Motors on a quadcopter must be set level and then stay so. Each sits on a flat plate held to a round arm at two stations. At each station two of these pieces, one above and one below, grip the arm.

- Arm: carbon tube, 16 mm outside, not to be drilled.
- Plate: underside 11 mm above the tube's axis.
- Screws: two M2.5 through both pieces, 10.5 mm to either side of the axis, with 6 mm washers below.
- Load: 7 N of thrust per motor, shared by two stations, plus vibration.
- Space: when folded, the next arm lies parallel at 33.3 mm and carries the same pieces.
- Quantity: 32,000 a year, so upper and lower should be one part.

At 32,000 a year a mould is the obvious way. Glass-filled nylon keeps the screws' tension better than plain nylon.

One shape serves above and below. It is a block 26 mm wide and 4.8 mm thick with a half-round seat for the tube. Each half stops 0.3 mm short of the tube's axis, so a gap of 0.6 mm stays open and the screws squeeze the tube instead of closing the halves on each other. Loosened, the mount turns freely for levelling.

Over the tube 3 mm of material is left, up to the flat that carries the plate. Two small pockets in that flat, 3.2 mm deep, thin the heavy shoulders so that they do not sink in the mould.

The screw holes taper from 2.9 to 2.7 mm for release. Folded arms keep 7 mm between their clamps.

The part in build123d (millimetres):

```python
"""Clamp half. The upper half on a 16 mm tube along x; the lower one is the same piece, turned over."""

from build123d import *

PLATE_GAP = 22
DRAFT = 1
SCREW_HOLE = 2.7
TUBE_D = 16
CLAMP_W, CLAMP_T, CLAMP_PITCH = 26, 4.8, 21
CLAMP_SPLIT = 0.6  # stays open, so that the halves squeeze the tube
CLAMP_POCKET_Y, CLAMP_POCKET, CLAMP_POCKET_DEPTH = 6.4, (2.2, 3), 3.2
CLAMP_HOLE_FOOT = 2.9  # draft of the screw holes

with BuildPart() as half:
    with BuildSketch(Plane.XY.offset(CLAMP_SPLIT / 2)):
        RectangleRounded(CLAMP_T, CLAMP_W, 0.6)
    extrude(amount=(PLATE_GAP - CLAMP_SPLIT) / 2, taper=DRAFT / 2)
    with BuildSketch(Plane.YZ):
        Circle(TUBE_D / 2)
    extrude(amount=CLAMP_T, both=True, mode=Mode.SUBTRACT)
    with BuildSketch(Plane.XY.offset(PLATE_GAP / 2)):
        with GridLocations(0, 2 * CLAMP_POCKET_Y, 1, 2):
            RectangleRounded(*CLAMP_POCKET, 0.6)
    extrude(amount=-CLAMP_POCKET_DEPTH, taper=DRAFT, mode=Mode.SUBTRACT)
    with GridLocations(0, CLAMP_PITCH, 1, 2):
        Cone(CLAMP_HOLE_FOOT / 2, SCREW_HOLE / 2, PLATE_GAP / 2, align=(Align.CENTER, Align.CENTER, Align.MIN), mode=Mode.SUBTRACT)

result = half.part
```
